At the end of each long axis of a laser gantry, an inductive sensor 8 mm wide must see a target that hangs under the moving carriage. The sensor's face lies 21 mm below the carriage's underside, it detects steel at up to 2.5 mm, and it must switch when the target's leading end reaches its centre, then stay fully covered for another 41 mm until the carriage meets its stop; one target serves a sensor at each end. Two M3 screws come down through the carriage 12 mm either side of the target's centre and reach 5 mm below the underside, guide blocks begin 66 mm from that centre along the travel, the rail stands 15 mm to its side, and 300 targets are needed a year.

The sensor sets the material. On aluminium its range would drop to roughly 1 mm, which leaves nothing for running clearance, so the target is mild steel, zinc-plated against rust.

A solid bar does the whole job. Bright flat bar of 20 x 8 mm already has two of the three sizes: 20 mm of height leaves a 1 mm gap to the sensor, well inside 2.5, and 8 mm matches the sensor's width. Only the length is sawn.

To stay covered, the bar must reach 41 mm past the sensor's centre plus half the sensor's width, 45 mm. I saw it to 60 mm, which leaves 15 spare and stays clear of the guide blocks. Being symmetrical, it works the same at both ends.

Two M3 threads, 24 mm apart and 6 mm deep, take the screws from above.

CAD program (build123d, mm):

```python
"""Limit flag."""

from build123d import *

UP = (0, 0, 1)
HANGS = (Align.CENTER, Align.CENTER, Align.MAX)
PITCH = {3: 0.5, 4: 0.7, 5: 0.8, 6: 1, 8: 1.25, 16: 1.5, 20: 1.5}


def grid(xs, ys, zs):
    return [(x, y, z) for x in xs for y in ys for z in zs]


def pair(half):
    return (-half, half)


SENSOR_H = 9
SENSOR_GAP = 1
SHELF_DROP, VANE_L, VANE_W, VANE_SCREWS = 30, 60, 8, pair(12)  # the sensors' shelf under the carriage, and the flag that covers them up to the stop
VANE_H = SHELF_DROP - SENSOR_H - SENSOR_GAP


def facing(points, out):
    return [Location(Plane(origin=p, z_dir=out)) for p in points]


def drilled(points, out, d, depth):
    with Locations(*facing(points, out)):
        Cylinder(d / 2, depth, align=HANGS, mode=Mode.SUBTRACT)


def tapped(points, out, m, depth, through=False):
    """Threads at the major diameter; a blind one is drilled three pitches deeper."""
    drilled(points, out, m, depth)
    if not through:
        drilled(points, out, m - PITCH[m], depth + 3 * PITCH[m])


with BuildPart() as flag:
    Box(VANE_L, VANE_W, VANE_H, align=HANGS)
    tapped(grid(VANE_SCREWS, [0], [0]), UP, 3, 6)

result = flag.part
```
